The mechanism of a display figure stands on top of its wooden legs. This part is its foot. Datum: middle of the seat on the wood, x across, y to the rear.

- Two upright side plates have inner faces at x ±56 and start 6 above the seat. Each is held by two M4 screws at y ±36, height 17; only their heads can be reached.
- Tie rods: M10 at x ±38, y 12, each pulling down with 2.3 kN through a 20 mm washer. Under each, the wood has a groove 22 mm wide.
- Two 8 mm dowels at x ±25, y −32 stand 8 mm out of the wood.
- A mains plug, 10 mm in x and 16 mm in y, must pass near x −38, y −8 when the mechanism is lifted off.
- The plug's cord comes up in a plastic conduit, 10 mm outside, at x −38, y −5. It stands 6 mm out of the wood.
- 12 a year.

The job is a flat foot with two upright faces: a channel. Laser-cut steel of 2.66 mm with two bends makes it in one piece, zinc plated.

Its flanges are 25 mm high and 112 mm apart outside, so the side plates lie flat on them. With a 3 mm inside radius, the outer bend ends 5.7 mm up, just below the plates' edges. The four screws get self-clinching nuts, since nobody can hold a spanner inside. Their 5.4 mm holes are drilled after bending, to keep their height true.

The base is 96 mm deep. The rod holes are 11 mm. Each washer ends 1 mm from the groove's edges, so the pull passes almost straight into the wood. It also stays 2.3 mm clear of the bend. The dowel holes are 8.2 mm. A 12 × 19 mm slot passes the plug and leaves 5 mm of steel to the rod hole. The conduit stands in the same slot, 1 mm clear at its sides and 1.5 mm at the rear, and ends 3.3 mm above the base, so the cord never touches the steel's edge.

CAD program (CadQuery, mm):

```python
"""Hip plate."""

import cadquery as cq

SIDES = (1, -1)
DOWEL_D = 8
ANKLE_X = 38
ANKLE_Y = 12
CORD_WAY = 17
HIP_DOWELS = [(s * 25, -32) for s in SIDES]
SHEET = 2.66
BEND_R = 3
FRAME_X = 56
HIP_PLATE_D, HIP_FLANGE, HIP_SCREW_Y, HIP_SCREW_Z = 96, 25, 36, 17
CLINCH = {3: (4.2, 6.3, 1.5), 4: (5.4, 7.9, 2)}  # hole, body and height of the self-clinching nuts

RISER = (-ANKLE_X, ANKLE_Y - CORD_WAY)
HIP_PLATE_HOLES = [(t * HIP_SCREW_Y, HIP_SCREW_Z) for t in SIDES]
HIP_PLATE_CUTS = [*((s * ANKLE_X, ANKLE_Y, 11) for s in SIDES), *((*at, DOWEL_D + 0.2) for at in HIP_DOWELS)]
PLUG_WAY, PLUG_WAY_AT = (12, 19, 3), (RISER[0], RISER[1] - 3)  # the movement lifts off over its plug

outer_r = BEND_R + SHEET
flat_x = FRAME_X - outer_r

plate = (
    cq.Workplane("XZ", origin=(0, HIP_PLATE_D / 2, 0))
    .moveTo(-flat_x, 0)
    .lineTo(flat_x, 0)
    .tangentArcPoint((outer_r, outer_r))
    .lineTo(FRAME_X, HIP_FLANGE)
    .lineTo(FRAME_X - SHEET, HIP_FLANGE)
    .lineTo(FRAME_X - SHEET, outer_r)
    .tangentArcPoint((-BEND_R, -BEND_R))
    .lineTo(-flat_x, SHEET)
    .tangentArcPoint((-BEND_R, BEND_R))
    .lineTo(SHEET - FRAME_X, HIP_FLANGE)
    .lineTo(-FRAME_X, HIP_FLANGE)
    .lineTo(-FRAME_X, outer_r)
    .tangentArcPoint((outer_r, -outer_r))
    .close()
    .extrude(HIP_PLATE_D)
)

for x, y, d in HIP_PLATE_CUTS:
    plate = plate.cut(cq.Workplane("XY").center(x, y).circle(d / 2).extrude(SHEET))

width, length, corner_r = PLUG_WAY
plate = plate.cut(
    cq.Workplane("XY").center(*PLUG_WAY_AT).rect(width, length).extrude(SHEET).edges("|Z").fillet(corner_r)
)

plate = plate.cut(
    cq.Workplane("YZ", origin=(-FRAME_X, 0, 0))
    .pushPoints(HIP_PLATE_HOLES)
    .circle(CLINCH[4][0] / 2)
    .extrude(2 * FRAME_X)
)

result = plate
```
